Design the shaft that joins the two leg cranks of a walking toy. Datum: the gearbox's middle plane, x along the shaft.

A moulded eccentric sits on each end, from x 12.6 to 20.4 and the mirror of that. Both must turn with the shaft, exactly half a turn apart. Their hubs are the bearings, so the shaft itself touches no plate. Between them a nylon clutch half, x −12.6 to −9, also turns with the shaft, while a gear beside it, bore 3.56 mm, must be able to slip round. A spring inside pushes the two eccentrics apart with 16 N. DIN 6799 clips for a 2.3 mm groove, 0.6 mm thick, are to hold them.

The torque is at most 0.15 N m, at 83 rpm. The legs' plates leave room to x ±23. 50,000 a year.

Three pieces must turn with the shaft and two of them must stand half a turn apart. Drawn hexagon bar does both with no keys or flats to cut, since opposite faces are parallel by nature. At 3 mm across flats its inscribed circle alone carries 0.15 N m at 16 × 150/(π × 27) = 28 MPa. The corners measure 3.46 mm, so the loose gear turns on them with 0.1 mm of play.

The bar is free-cutting steel, sawn slightly long. Each end is then faced, to 44.4 mm overall, chamfered and grooved on a lathe. The chamfer runs down to 2.6 mm, which leads the tight hexagonal bores on.

The grooves are 2.3 mm in diameter and 0.65 mm wide, 0.05 mm more than the clip, and start right at the eccentrics' outer faces. They lie outside the driven length, so their thin section carries only the 16 N of thrust and no torque. About 1.2 mm of bar remains beyond each groove to back the clip.

CAD program (OpenSCAD, mm):

```openscad
// Crank shaft. Hexagon bar, grooved for the clips that hold the eccentrics against the clutch's spring.
// It is drawn along z, which is the brief's x; the gearbox's middle plane is z = 0.

$fn = 96;

ECCENTRIC_END = 20.4;
HEXAGON = 3;
CRANK_END = 22.2;
CLIP_GROOVE = 2.3;
CLIP_T = 0.6;
CLIP_PLAY = 0.05;

module hexagon(flats) {
    circle(r = flats / sqrt(3), $fn = 6);
}

CRANK_TIP_D = 2.6;
CLIP_SIDE = ECCENTRIC_END + CLIP_T + CLIP_PLAY;

r = HEXAGON / 2 + 0.5;
groove = CLIP_GROOVE / 2;
half = [
    [r, ECCENTRIC_END],
    [groove, ECCENTRIC_END],
    [groove, CLIP_SIDE],
    [r, CLIP_SIDE],
    [r, CRANK_END - r + CRANK_TIP_D / 2],
    [CRANK_TIP_D / 2, CRANK_END],
    [0, CRANK_END]
];

intersection() {
    linear_extrude(height = 2 * CRANK_END, center = true)
        hexagon(HEXAGON);
    rotate_extrude()
        polygon(concat(
            [for (i = [len(half) - 1 : -1 : 0]) [half[i][0], -half[i][1]]],
            half
        ));
}
```
